The craft is a 41 g quadcopter that stands on four feet, one under each motor. It may be dropped from 1 m and land on a single foot.

Measure from the floor, on the motor's axis. The pod's floor lies between 3 and 3.95 mm, with a 3.7 mm hole through it. Inside, the pod is 7.9 mm across at that level. The motor's lower face is at 5.3 mm, and the foot must also keep the motor pushed up against its upper seat. Two solder terminals stick down from that face to 4.6 mm; they are 0.6 mm thick and sit 1.9 mm off the axis. Their leads run off sideways just above 4.6 mm.

The foot has to stay in when it is scraped along a carpet, and be fitted without tools or glue. Floors are hard, indoors. Quantity: 200,000 a year.

Grip, cushioning and a spring under the motor can all come from one piece of TPE. I mould it with the parting through its axis, because it has a groove.

The groove is 3.6 mm across and as tall as the pod's floor, 0.95 mm. No finger gets down a pod 7.9 mm across, so a foot squeezed through the hole from inside would take a rod to push it. This one goes in from below, pad first, under a thumb, until the groove snaps in. The flange above the groove is 5 mm across. Its top slopes down from 3.6 mm outward, so the edge of the 3.7 mm hole meets the slope and squeezes the flange inward. Underneath it is flat, and overlaps that edge by 0.65 mm, which keeps the foot from being pulled out: a scrape along a carpet drags with about the craft's weight, 0.4 N, far less than the thumb's push.

Below, a domed end meets the ground. A drop from 1 m brings 0.4 J; if one foot takes it all within the 3 mm under the pod, that is at least 134 N on average. A foot 4.6 mm across would overlap the edge of the hole by only 0.45 mm, and such a landing would drive it up through the hole. So it is 7 mm across: its shoulder overlaps the edge by 1.65 mm, and bears on 28 mm² of the pod's underside. A half ball of that width would be 3.5 mm high, too much for the 3 mm under the pod, so the dome is flatter, 2 mm high, with a 1 mm rim above it.

Above the flange a small pad, 2 mm across at its top, reaches 5.55 mm. That is 0.25 mm past the motor's face, so it sits compressed. It stays between the terminals, and the 0.5 mm flange ends at 4.45 mm, just under them.

One weak spot stays. The hole lies over 28% of the foot's section, so some 37 N of that landing still pushes soft TPE up into it, and can close the 0.15 mm between the flange and the motor's terminals. The first mouldings are to be dropped from 1 m on to one foot, and the terminals' solder looked at.

CAD program (CadQuery, mm):

```python
"""Foot. Its shoulder bears on the underside of the pod; its pad presses the motor up against its upper seat."""

import cadquery as cq

POD_WALL = 0.95
POD_FOOT = (4.8, 3)
FOOT_D, FOOT_DOME = 7, 2  # across the shoulder; height of the domed end
FOOT_NECK_D, FOOT_FLANGE, FOOT_PAD_D, FOOT_SQUEEZE = 3.6, (5, 0.5), 2, 0.25
MOTOR_Z = 5.3
CAP_FLOOR = POD_FOOT[1] + POD_WALL

flange_d, flange_t = FOOT_FLANGE
r = FOOT_D / 2
foot = (
    cq.Workplane("XZ")
    .moveTo(0, 0)
    .radiusArc((r, FOOT_DOME), -(r**2 + FOOT_DOME**2) / (2 * FOOT_DOME))
    .lineTo(r, POD_FOOT[1])
    .lineTo(FOOT_NECK_D / 2, POD_FOOT[1])
    .lineTo(FOOT_NECK_D / 2, CAP_FLOOR)
    # The flange's top slopes from inside the hole's edge, to lead it in from below
    .lineTo(flange_d / 2, CAP_FLOOR)
    .lineTo(flange_d / 2, CAP_FLOOR + flange_t / 2)
    .lineTo(FOOT_NECK_D / 2, CAP_FLOOR + flange_t)
    .lineTo(FOOT_PAD_D / 2 + 0.2, CAP_FLOOR + flange_t)
    .lineTo(FOOT_PAD_D / 2, MOTOR_Z + FOOT_SQUEEZE)
    .lineTo(0, MOTOR_Z + FOOT_SQUEEZE)
    .close()
    .revolve(360, (0, 0, 0), (0, 1, 0))
)

result = foot
```
